- Crosses the top of a small rover's frame and carries the pivot post of its differential bar.
- Datum: the frame's centreline, level with the frame's top face.
- Side rails: 20 x 20 mm slotted aluminium, inner faces 140 mm to each side of the datum. Their 6 mm slots take M5 nuts, and their tops are flush with the datum.
- Post: a round foot 20 mm across stands on the datum. An M5 bolt on its axis draws it down.
- Load: 250 N, forward or backward, 20 mm above the datum.
- The bin's rear wall stands 36 mm ahead of the post's axis.
- The post's place across the frame must be adjustable at assembly.
- Outdoors, wet grass and dust. One a year.

The post needs a flat seat, a thread below it and some sideways adjustment. A slotted 20 x 20 profile gives all three: an M5 nut slides in the top slot, so no hole has to be drilled in the right place. It is also the side rails' section, so the tops come flush and the same brackets fit.

The length is the clear gap, 280 mm, sawn square at both ends. Nothing else is machined.

Taken as a beam on two supports, the rail bends by 250 x 280/4 = 17,500 N mm. The section's modulus is about 740 mm³, so the stress is 24 MPa, low for 6063-T6. At mid-length it bends by about 0.2 mm. The load also acts 30 mm above the rail's axis and twists it; how far is to be tested. The stock is anodised, which suits wet grass.

CAD program (build123d, mm):

```python
"""Bar rail. z runs along its axis from the right end, y is up; the brief's datum lies at (0, 10, 140)."""

from build123d import *

RAIL, SLOT, SLOT_LIP, SLOT_ROOM, RAIL_CORE, RAIL_BORE, RAIL_WEB = 20, 6.2, 1.8, 11, 7.8, 4.2, 1.06
FRAME_WIDTH = 320
BAR_RAIL = FRAME_WIDTH - 2 * RAIL


def rail_section():
    half, lip, room, core = RAIL / 2, RAIL / 2 - SLOT_LIP, SLOT_ROOM / 2, RAIL_CORE / 2
    flank = [(half - 0.6, half), (SLOT / 2, half), (SLOT / 2, lip), (room, lip), (room, room + RAIL_WEB), (core - RAIL_WEB, core)]
    face = flank + [(-u, v) for u, v in reversed(flank)]
    return [(u * c - v * s, u * s + v * c) for c, s in ((1, 0), (0, 1), (-1, 0), (0, -1)) for u, v in face]


length = BAR_RAIL

with BuildPart() as piece:
    with BuildSketch():
        Polygon(*rail_section(), align=None)
        Circle(RAIL_BORE / 2, mode=Mode.SUBTRACT)
    extrude(amount=length)

result = piece.part
```
